This plate hangs under a camera's pan bearing and holds the drive. Datum is the pan axis, seen from above, in mm. Three M5 threads in the base above are at (52, 0), (-52, 0) and (0, -52), with spacers between.

The gear motor hangs below. Its shaft must be at (24, 32), 40 mm from the axis, to mesh with the big gear. It has a 13 mm locating boss and M4 threads, 6 mm deep, at (-11, 17), (-11, 47), (37, 17) and (37, 47). It weighs 0.4 kg. Its pinion's teeth are centred 12 mm above the plate and push sideways with up to 284 N: 267 N round the big gear and 97 N away from it.

A slip ring also sits below, with M3 threads at (±12, 0). Its 12.7 mm rotor comes up through the plate, with two lugs 18 mm across and 3.9 mm wide along y. It enters the head's hollow shaft, which has a 13 mm bore and a 4 mm slot for the lugs, and has 0.05 mm of play each way in the ring. An M5 sensor stands at (23.5, 0). Room is 150 mm square, less 12 mm pillars at (±70, ±70). Dry inside; 40 a year.

Everything here is a hole in the right place, so a flat 3 mm sheet cut by laser does it. The sheet is 5052 aluminium, which needs no paint in a dry space. The pinion's 284 N runs level with the plate. Even with the twist it brings, the three M5 screws press on the hole edges with less than 15 MPa. But it acts 13.5 mm above the middle of the sheet, so it also bends the plate, with 3.8 Nm. Across the 85 mm of metal left between the holes on the line y = 0, that is about 30 MPa. Even three times as much at the edge of a hole stays well below the 160 MPa at which 5052-H32 may yield.

The motor's boss fits a 13.2 mm hole, which puts the pinion where it belongs. The three hanging holes are 5.5 mm, so the whole plate can be shifted to set the gear's play before the screws are tightened. The holes allow a quarter of a millimetre, but the slip ring moves with the plate, and its rotor has only 0.1 mm of play: 0.05 mm in the shaft's slot and as much in the ring. So the shift must stay within 0.1 mm. If the gear needs more, the plate comes down and the ring is set back by as much in its own 3.4 mm holes, which give 0.2 mm.

In the middle, a 14 mm hole passes the slip ring's rotor, and a slot 21 x 6 mm lets its lugs through. The ring so comes down with the plate, with nothing to undo at the shaft.

The outline runs round the holes and stops well short of the pillars. Its corners are rounded by 6 to 8 mm.

The model, in build123d:

```python
"""Pan motor plate."""

import math
from build123d import *

BASE_PCD = 104
PAN_PINION = Vector(24, 32)
MOTOR_PLATE_T = 3
PAN_POSTS = [(BASE_PCD / 2, 0), (-BASE_PCD / 2, 0), (0, -BASE_PCD / 2)]
PAN_MOTOR_SCREWS = [(x, y) for x in (-35, 13) for y in (-15, 15)]
SLIP_RING_SCREWS = [(-12, 0), (12, 0)]
DRIVE_SLOT = 4
HOME_R = 23.5
CLEAR = {3: 3.4, 4: 4.5, 5: 5.5, 6: 6.6, 8: 9, 10: 11}


def outline(points, plane=Plane.XY):
    """A face through corners (u, v) or (u, v, radius)."""
    face = Face(Wire.make_polygon([p[:2] for p in points]))
    for u, v, r in (p for p in points if len(p) == 3):
        face = face.fillet_2d(r, [min(face.vertices(), key=lambda c: math.hypot(c.X - u, c.Y - v))])
    return plane * (face if face.normal_at().Z > 0 else -face)


def cut_holes(points, d):
    with Locations(*points):
        Circle(d / 2, mode=Mode.SUBTRACT)


with BuildPart() as plate:
    with BuildSketch():
        add(outline([(-61, -12, 8), (-8, -61, 8), (8, -61, 8), (61, -12, 8), (61, 20, 8), (46, 56, 6), (-20, 56, 6), (-61, 12, 8)]))
        cut_holes(PAN_POSTS, CLEAR[5])
        cut_holes([PAN_PINION + Vector(p) for p in PAN_MOTOR_SCREWS], CLEAR[4])
        cut_holes([PAN_PINION], 13.2)
        cut_holes([(0, 0)], 14)
        SlotOverall(21, DRIVE_SLOT + 2, rotation=90, mode=Mode.SUBTRACT)  # lets the rotor's lugs through
        cut_holes(SLIP_RING_SCREWS, CLEAR[3])
        cut_holes([(HOME_R, 0)], CLEAR[5])
    extrude(amount=MOTOR_PLATE_T)

result = plate.part
```
